This flange carries the pan bearings of a camera head. Datum: the top of the ring that it is screwed to, 62 mm across, with three M3 threads on a 53 mm circle. Ring and pole below have a 42 mm bore.

Two 6801 bearings (12 × 21 × 5) lie side by side from −12 to −2 mm. Under them a gear turns with the spindle. Its 14.5 mm hub touches the lower inner ring, and 2.3 mm below the ring's face it steps out to 17.5 mm.

Above, the turning neck is 70 mm across with its underside at +8.5. A 34 mm boss on it reaches down to −0.5. The neck has a stop groove, 3.6 mm wide and 3 mm deep, at 29 mm radius. A motor bracket hangs at −14 on two screws, 34.4 mm apart.

Loads: 50 N sideways at +60. People will also lift the 7 kg robot by its head, which must not pull out. White, visible, 30 a year.

The bearings need a true seat and the rim is in view, so I turn the piece from white acetal, with the bearing seat bored in line with its skirt.

The rim is 87 mm across and 8 mm thick, which leaves 0.5 mm under the turning neck. Three countersunk M3 holes keep the screw heads below that gap. A skirt of 41.8 mm drops into the bore below and centres the piece.

The bearing seat is 20.92 mm, a press fit. A pull of 50 N loads one bearing with about 700 N, as their centres are 5 mm apart. On the acetal that is 700 / (21 × 5), or 6.7 MPa.

Under the bearings a lip narrows the bore to 15.5 mm. The gear's hub passes it, but its 17.5 mm step doesn't, so the head stays on when the robot is lifted by it, if the gear's set screw holds. A 36 mm recess clears the neck's boss. A 3 mm pin pressed in at 29 mm radius ends the pan, and two M3 threads take the bracket.

CAD program (CadQuery, mm):

```python
"""Upper collar. Its z runs up from the skirt's lower end, 15 mm below the brief's datum; UPPER_Z and CAGE_Z are heights above the floor."""

import math
import cadquery as cq

SIDES = (1, -1)
PITCH = {2: 0.4, 3: 0.5, 4: 0.7, 5: 0.8, 6: 1.0, 8: 1.0, 12: 1.0}
CLEAR = {2: 2.4, 3: 3.4, 4: 4.5, 5: 5.5}
COUNTERSINK = {3: 6.8, 4: 9.1}  # ISO 10642 heads lie just under the face
POINT = math.tan(math.radians(31))  # a drill's point, per mm of radius


def polar(r, angle):
    return r * math.cos(math.radians(angle)), r * math.sin(math.radians(angle))


COLLAR_SCREWS = [polar(26.5, a) for a in (90, 210, 330)]
UPPER_Z, UPPER_H, UPPER_R, UPPER_T = 1192, 23, 43.5, 8
UPPER_OUTSIDE = [(13.2, 0), (13.5, 0.3), (13.5, 1), (20, 1), (20.5, 1.5), (20.5, 8.5), (20.9, 8.9), (20.9, UPPER_H - UPPER_T), (UPPER_R, UPPER_H - UPPER_T), (UPPER_R, UPPER_H)]
UPPER_INSIDE = [(9.25, 0), (9.25, 1.1), (7.75, 1.1), (7.75, 2.6), (9.25, 2.6), (9.25, 3), (10.46, 3), (10.46, 12.66), (10.8, 13), (18, 13), (18, UPPER_H - 0.5), (18.5, UPPER_H)]
STOP_R, STOP_PIN, STOP_PIN_DEPTH = 29, (3, 8), 5
CAGE_Z = UPPER_Z + 1
CAGE_SCREWS = [(s * 17.2, 0) for s in SIDES]
CAGE_THREAD = 8.5
CAGE_DRILL = 10


def turned(points):
    """A turned piece, from the (r, z) points of half its section."""
    return cq.Workplane("XZ").polyline(points).close().revolve(360, (0, 0), (0, 1))


def blind_hole(d, depth):
    """A drilled hole with its point, toward -z."""
    return turned([(0, 0), (d / 2, 0), (d / 2, -depth), (0, -depth - POINT * d / 2)])


def tapped_hole(d, thread, drilled):
    """A blind thread at its major diameter, toward -z."""
    return blind_hole(d - PITCH[d], drilled).union(cq.Workplane("XY").circle(d / 2).extrude(-thread))


collar = (
    turned(UPPER_OUTSIDE + UPPER_INSIDE[::-1])
    .edges(cq.selectors.RadiusNthSelector(-1))
    .fillet(2)
    .faces(">Z")
    .workplane()
    .pushPoints(COLLAR_SCREWS)
    .cskHole(CLEAR[3], COUNTERSINK[3], 90)
)
collar = collar.cut(blind_hole(STOP_PIN[0] - 0.03, STOP_PIN_DEPTH + 1).translate((0, -STOP_R, UPPER_H)))

cage_hole = tapped_hole(3, CAGE_THREAD, CAGE_DRILL).rotate((0, 0, 0), (1, 0, 0), 180)
for x, y in CAGE_SCREWS:
    collar = collar.cut(cage_hole.translate((x, y, CAGE_Z - UPPER_Z)))

result = collar
```
